The belt guard of a granulator has a flat sheet face, and this piece closes the front half of its edge; 25 are needed a year. In millimetres behind the skid's front and above the floor, the face's edge runs through (450, 1815), (285, 1815), (65, 1585), (65, 1270), (1300, 140) and (1600, 140), with outside corners of 5.7 mm radius, and another piece continues it from both ends. Behind the face, a fixed back plate ends at 267 mm, a leg of the stand, which the long slope crosses, begins at 280 mm and the skid's rail at 282 mm; a 185 x 44 mm grille for air sits inside, centred 97 mm behind the face and 75 mm down the long slope, and the unbolted guard, 69 kg, hangs from two sleeves fixed to this piece, one inside the long slope and one under the bottom run.

The edge is a row of straight runs, so a single folded strip can follow it. I use 2.7 mm S235 sheet, 277 mm wide: it laps the back plate by 10 mm, which hides that joint from fingers, and stays 2.3 mm off the leg and 5 mm off the rail.

A closed loop could not come off a press brake, so the strip ends in the middle of two flat runs. There it butts against the next piece, and the welds stay away from the bends.

All four bends have the same 3 mm inside radius, which gives the 5.7 mm outside corners and needs one tool setting. Folding goes from both ends toward the long slope, so the 1.67 m flat is left for last.

For air I cut a 165 x 24 mm slot in the flat sheet, 10 mm smaller than the grille on every side. Its edge is 63 mm from the nearest corner, so folding doesn't distort it. The piece is welded to the face and painted.

The model, in CadQuery:

```python
"""Front rim. x runs back from the skid's front, y up from the floor, z from the edge by the rail to the face.

GUARD_IN, GUARD_OUT and the vent's second place count sideways from the skid's middle; the face's back is at GUARD_OUT - T3.
"""

import math
import cadquery as cq

T3 = 2.66
ROTOR_Y = 450
GUARD_IN, GUARD_OUT, GUARD_BEND, GUARD_LOW, GUARD_TOP = 485, 765, 3, 140, 1815
GUARD = [(285, GUARD_TOP), (65, 1585), (65, 1270), (1300, GUARD_LOW)]
RIM_W, SEAMS = GUARD_OUT - T3 - GUARD_IN, [(ROTOR_Y, GUARD_TOP), (1600, GUARD_LOW)]
FRONT_RIM = [SEAMS[0], *GUARD, SEAMS[1]]
SLOPE = math.atan2(GUARD[3][1] - GUARD[2][1], GUARD[3][0] - GUARD[2][0])
VENT, VENT_AT = (165, 24), (75, 665)  # down the long slope, and sideways from the skid's middle


def folded(thick, radius, outside, length):
    """A strip folded to the left along its outside line."""
    outer = [cq.Vector(x, y, 0) for x, y in outside]
    normals = [cq.Vector(0, 0, 1).cross(b - a).normalized() for a, b in zip(outer, outer[1:])]
    inner = [
        p + (m + n) * (thick / (1 + m.dot(n)))
        for p, m, n in zip(outer, [normals[0], *normals], [*normals, normals[-1]])
    ]
    piece = cq.Workplane("XY").polyline([*outer, *reversed(inner)]).close().extrude(length)
    for corners, bend in ((outer, radius + thick), (inner, radius)):
        for p in corners[1:-1]:
            piece = piece.edges(cq.selectors.NearestToPointSelector((p.x, p.y, length / 2))).fillet(bend)
    return piece


rim = folded(T3, GUARD_BEND, FRONT_RIM, RIM_W)

# vent through the lower slope, its length across the strip
down, x = VENT_AT
along = cq.Vector(math.cos(SLOPE), math.sin(SLOPE), 0)
slope = cq.Plane(
    origin=cq.Vector(*GUARD[2], x - GUARD_IN) + along * down,
    xDir=along,
    normal=along.cross(cq.Vector(0, 0, 1)),
)
rim = rim.copyWorkplane(cq.Workplane(slope)).slot2D(*VENT, 90).cutBlind(-T3)

result = rim
```
